- Body-side half of a seated toy rider's right leg, squeezed between his outer leg shell and the flying bike he straddles.
- Datum: craft centre plane x 0, right side negative, ground z 0, nose toward -y, mm.
- Bike hull: its side stands at x -20 beside the leg, from z 34 to 57. It must not be touched.
- Outer half: glued on the plane x = -(31.3 - 0.23y - 0.14z). It has 1.5 holes along x, 2 deep, at (y -3, z 57.5) and (11, 28).
- Shared outline: hip at (34, 68.5), thigh about 16 deep, knee near (-8, 57), shin 9 wide, boot near (8, 27).
- Torso: a round face, 5.6 across, at x -10.5 on (34, 68.5). A 1.7 screw from outside clamps the leg to it.
- Light; 50,000 a year.

The hull decides this shape. Near the knee, at y -5 and z 55, the joint plane lies 24.7 mm from the centre. A rounded half as deep as a natural leg, 7 to 8 mm, would reach 17 mm and run into the hull's side at 20 mm. So this half is only 2.3 mm deep along its whole length, with a flat, full section. The hidden side loses its roundness and nobody sees it.

It is moulded in ABS with a 0.9 mm wall, which leaves some hollow even at this depth.

At the hip the shallow shell stops short of the torso, so a round pad stands out to x -10.5 and seats on the torso's face. A boss with a 1.9 mm hole takes the screw's clamping force.

Two 1.3 mm pegs, 1.6 mm long, stand on posts at knee and boot. They locate the outer half while the glue sets.

CAD program (FreeCAD, mm):

```python
"""Right leg inner."""

import math
import FreeCAD as App
import Part
from FreeCAD import Vector

WALL = 0.9  # ABS walls
BORE_DRAFT = 0.6
BIG_CLEAR = 1.9
BIG_BOSS = 3.6
SEAT_Z = 61
SHELL_DRAFT = 3
HIP, HIP_X = (34, 68.5), 10.5
PEG_D, PEG_H, PEG_POST_D = 1.3, 1.6, 3.4
LEG = [(33.5, 60.5, 33.5, 76, 7.2), (21, 58.4, 17.5, 74.2, 8), (10.5, 57.1, 5.5, 69.6, 8), (5.4, 55.8, -4.5, 65, 7.7), (4.1, 54.7, -10, 60, 7.5), (4.2, 53.2, -10.2, 53.6, 7.2), (7.2, 48.6, -4.6, 46, 6.8), (11, 40.5, 2.4, 38.8, 5.8),
       (14, 33, 6.6, 33.6, 5), (17.6, 26.5, 7, 32.2, 5), (15.5, 23.4, 6.2, 31.4, 5.2), (7.5, 23.6, 4.4, 31, 5.4), (3, 23.8, 2.4, 30.9, 5.4), (0, 24, 0, 30.6, 5.3)]
LEG_DOMES, LEG_PLANE, LEG_PEGS, LEG_INNER_CROWN = (7.5, 5.5), (31.3, -0.23, -0.14), [(-3, 57.5), (11, 28)], 2.3  # the plane: x = a + b y + c z


def slope(angle):
    return math.tan(math.radians(angle))


def post(spot, d, root, tip, draft):
    """A round boss or core pin along x through the point y, z, d across at its tip and widening to its root."""
    high = abs(tip - root)
    base, way = Vector(root, *spot), Vector(math.copysign(1, tip - root), 0, 0)
    if draft:
        return Part.makeCone(d / 2 + high * slope(draft), d / 2, high, base, way)
    return Part.makeCylinder(d / 2, high, base, way)


def eased(rows, step, span):
    """Rows at even steps, on curves that pass through the given ones without overshooting; span gives the distance between two."""
    gaps = [span(a, b) for a, b in zip(rows, rows[1:])]
    rates = [[(v - u) / h for u, v in zip(a, b)] for a, b, h in zip(rows, rows[1:], gaps)]
    turns = [rates[0], *([2 * p * q / (p + q) if p * q > 0 else 0 for p, q in zip(a, b)] for a, b in zip(rates, rates[1:])), rates[-1]]
    marks = [0]
    for gap in gaps:
        marks.append(marks[-1] + gap)
    count, out = round(sum(gaps) / step), []
    for i in range(count + 1):
        s = marks[-1] * i / count
        k = min(sum(m <= s for m in marks) - 1, len(gaps) - 1)
        t, h = (s - marks[k]) / gaps[k], gaps[k]
        out.append([(1 + 2 * t) * (1 - t) ** 2 * a + t * (1 - t) ** 2 * h * p + t * t * (3 - 2 * t) * b + t * t * (t - 1) * h * q
                    for a, b, p, q in zip(rows[k], rows[k + 1], turns[k], turns[k + 1])])
    return out


def level(plane, y, z):
    return plane[0] + plane[1] * y + plane[2] * z


def beyond(plane):
    """All that lies on the outer side of a parting plane."""
    normal = Vector(1, -plane[1], -plane[2])
    block = Part.makeBox(300, 300, 60, Vector(-150, -150, 0))
    block.Placement = App.Placement(Vector(level(plane, 0, SEAT_Z), 0, SEAT_Z), App.Rotation(Vector(0, 0, 1), normal))
    return block


def dome(rung, toward, depth):
    """Rungs that round off the end of a limb."""
    middle = Vector((rung[0] + rung[2]) / 2, (rung[1] + rung[3]) / 2, 0)
    half = Vector((rung[0] - rung[2]) / 2, (rung[1] - rung[3]) / 2, 0)
    out = Vector(half.y, -half.x, 0).normalize()
    out = out * math.copysign(1, out.dot(middle - Vector((toward[0] + toward[2]) / 2, (toward[1] + toward[3]) / 2, 0)))
    rungs = []
    for angle in (16, 32, 47, 61, 73, 83):
        size = math.cos(math.radians(angle))
        at = middle + out * (depth * math.sin(math.radians(angle)))
        one, other = at + half * size, at - half * size
        rungs.append([one.x, one.y, other.x, other.y, rung[4] * size])
    return rungs


def sculpted(rungs, domes, plane, inset, full):
    """A smooth half body that rises from its rungs on a parting plane, inset from the outside. It runs on a little past that plane."""
    reach = lambda a, b: max(math.dist(a[:2], b[:2]), math.dist(a[2:4], b[2:4]))
    rungs = eased(rungs, 2.2, reach)
    if inset:
        inner = []
        for k, rung in enumerate(rungs):
            before, after = rungs[max(k - 1, 0)], rungs[min(k + 1, len(rungs) - 1)]
            one, other = Vector(rung[0], rung[1], 0), Vector(rung[2], rung[3], 0)
            inward = (other - one).normalize()
            runs = [Vector(after[i] - before[i], after[i + 1] - before[i + 1], 0).normalize() for i in (0, 2)]
            steps = [inset / max(abs(run.cross(inward).z), 0.7) for run in runs]
            one, other = one + inward * steps[0], other - inward * steps[1]
            inner.append([one.x, one.y, other.x, other.y, rung[4] - inset])
        rungs = inner
    rungs = dome(rungs[0], rungs[1], domes[0] - inset)[::-1] + rungs + dome(rungs[-1], rungs[-2], domes[1] - inset)
    sections = []
    for y0, z0, y1, z1, crown in rungs:
        points = []
        for k in range(-1, 12):
            turn = math.pi * min(max(k, 0), 10) / 10
            high = abs(math.sin(turn)) ** (2 / full) if 0 <= k <= 10 else -0.25
            u = math.copysign(abs(math.cos(turn)) ** (2 / full), math.cos(turn)) * (1 - high * slope(SHELL_DRAFT) * 2)
            y, z = (y0 + y1 + u * (y0 - y1)) / 2, (z0 + z1 + u * (z0 - z1)) / 2
            points.append(Vector(level(plane, y, z) - crown * high, y, z))
        arch = Part.BSplineCurve()
        arch.interpolate(Points=points, Parameters=[-0.75, *[float(k) for k in range(11)], 10.75])
        sections.append(Part.Wire([arch.toShape(), Part.LineSegment(points[-1], points[0]).toShape()]))
    return Part.makeLoft(sections, True, False, False, 8)


def through(spot, d):
    at = level(LEG_PLANE, *spot)
    return post(spot, d, at - 10, at + 3, BORE_DRAFT)


# low and full, to clear the hull
rungs = [(*rung[:4], LEG_INNER_CROWN) for rung in LEG]
body = sculpted(rungs, LEG_DOMES, LEG_PLANE, 0, 2.6)
room = sculpted(rungs, LEG_DOMES, LEG_PLANE, WALL, 2)

# What stands inside the limb's shell, what stands out of it, and the hole from outside
inside = [through(spot, PEG_POST_D) for spot in LEG_PEGS] + [through(HIP, BIG_BOSS + 0.2)]
outside = post(HIP, 5, HIP_X + 3, HIP_X, 10)
outer_hole = post(HIP, BIG_CLEAR, HIP_X - 2, HIP_X + 12, 0)
pegs = [post(spot, PEG_D, level(LEG_PLANE, *spot) - 0.6, level(LEG_PLANE, *spot) + PEG_H, 0) for spot in LEG_PEGS]

for pin in inside:
    room = room.cut(pin)

piece = body.fuse(outside).cut(room).cut(beyond(LEG_PLANE)).cut(outer_hole)
for peg in pegs:
    piece = piece.fuse(peg)

result = piece.mirror(Vector(0, 0, 0), Vector(1, 0, 0))
Part.show(result)
```
